- Two of these guide the telescoping half of a drone's landing leg. The upper one also locks it; the lower one only guides. One design serves both places.
- Datum: the leg's centre line, tubes along z, y across the leg.
- Fixed tubes: carbon, 18 mm outside, at y ±54, gripped for good.
- Sliding tubes: carbon, 18 mm outside, at y ±30, moving 100 mm by hand.
- Lock: an M4 screw along x at y 0 with a hand lever nut. It gives about 560 N and should need only half a turn.
- Hard landing: 196 N along the pair of sliding tubes, twice the weight of the 7.8 kg drone with its 2.2 kg payload.
- Outdoors, with grit and rain.
- 800 a year.

The lock has to turn a small screw force into grip on two tubes at once. A 4 mm slit joins the two inner bores, so one screw between them closes both. With 560 N, two faces and a friction of 0.2, it holds about 225 N against 196 N. That is a thin margin: below a friction of about 0.175 the leg slips, and grit and wet make that a thing to test. The bores are 18.06 mm, so the jaws have little play to take up within half a turn.

The screw threads into one jaw and passes freely through the other. The outer bores are 18 mm, each with its own 2 mm slit and M3 screw, so locking the leg never loosens the fixed tubes.

Walls are 2 mm round the tubes and the piece is 10 mm high. I mill it from 7075 because the thin jaws flex at every use.

The model, in build123d:

```python
"""Cross clamp. Grips the fixed tubes at its ends; the slit between the inner bores locks the sliding tubes."""

import math
from build123d import *

CLEAR = {2.5: 2.9, 3: 3.4, 4: 4.5}  # clearance holes
SLIT = 2
EDGE = 0.4  # lead-in chamfers
STRUT_D = 18
FIXED_Y = 54
SLIDING_Y = 30
RING_R = 11
CROSS_H = 10
CROSS_BAR_W, EAR_W, EAR_AT, EAR_END = 16, 12, 13.8, 17
LOCK_SLIT, GUIDE_PLAY = 4, 0.06
UP, DOWN = (0, 0, 1), (0, 0, -1)
HANGING = (Align.CENTER, Align.CENTER, Align.MAX)


def facing(point, way=UP):
    """A place at point whose z runs along way."""
    return Plane(point, z_dir=way).location


def flat(points, z, way=UP):
    return [facing((x, y, z), way) for x, y in points]


def drill(d, depth, *places):
    """Holes that go in against each place's z."""
    with Locations(*places):
        Cylinder(d / 2, depth, align=HANGING, mode=Mode.SUBTRACT)


def lead_in(d, *places):
    with Locations(*places):
        Cone(d / 2, d / 2 + EDGE, EDGE, align=HANGING, mode=Mode.SUBTRACT)


def lead_ins(d, points, thickness):
    """At both mouths of bores through a piece that lies evenly about z = 0."""
    lead_in(d, *flat(points, thickness / 2), *flat(points, -thickness / 2, DOWN))


def punch(d, points):
    with Locations(*points):
        Circle(d / 2, mode=Mode.SUBTRACT)


def inner_corners(sketch):
    """The sharp corners of a sketch's outline that a cutter would leave round."""
    edges = list(sketch.face().outer_wire().order_edges())
    sense = sum((e @ (k / 4)).cross(e @ ((k + 1) / 4)).Z for e in edges for k in range(4))
    corners = [a @ 1 for a, b in zip(edges, edges[1:] + edges[:1]) if (a % 1).cross(b % 0).Z * math.copysign(1, sense) < -0.1]
    return [v for v in sketch.vertices() if any((Vector(v) - corner).length < 0.001 for corner in corners)]


SLIDING, FIXED = [(0, -SLIDING_Y), (0, SLIDING_Y)], [(0, -FIXED_Y), (0, FIXED_Y)]
GUIDE_D = STRUT_D + GUIDE_PLAY


def clamp_screw_hole(d, y, width, x=0, way=(1, 0, 0)):
    """Clearance on the near side of a slit, thread on the far side."""
    at = Pos(x, y, 0) * facing((0, 0, 0), way) * Pos(0, 0, width / 2)
    drill(d, width, at)
    drill(CLEAR[d], width / 2, at)


with BuildPart() as clamp:
    with BuildSketch() as shape:
        with Locations((0, (FIXED_Y + SLIDING_Y) / 2), (0, -(FIXED_Y + SLIDING_Y) / 2)):
            SlotCenterToCenter(FIXED_Y - SLIDING_Y, 2 * RING_R, rotation=90)
        Rectangle(CROSS_BAR_W, 2 * SLIDING_Y)
        RectangleRounded(EAR_W, 2 * (FIXED_Y + EAR_END), 1.5)
        fillet(inner_corners(shape), 3.2)
        punch(GUIDE_D, SLIDING)
        punch(STRUT_D, FIXED)
        Rectangle(LOCK_SLIT, 2 * SLIDING_Y, mode=Mode.SUBTRACT)
        with Locations((0, FIXED_Y + EAR_END), (0, -FIXED_Y - EAR_END)):
            Rectangle(SLIT, 2 * EAR_END, mode=Mode.SUBTRACT)
    extrude(amount=CROSS_H / 2, both=True)
    lead_ins(GUIDE_D, SLIDING, CROSS_H)
    lead_ins(STRUT_D, FIXED, CROSS_H)
    clamp_screw_hole(4, 0, CROSS_BAR_W)
    for side in (-1, 1):
        clamp_screw_hole(3, side * (FIXED_Y + EAR_AT), EAR_W)

result = clamp.part
```
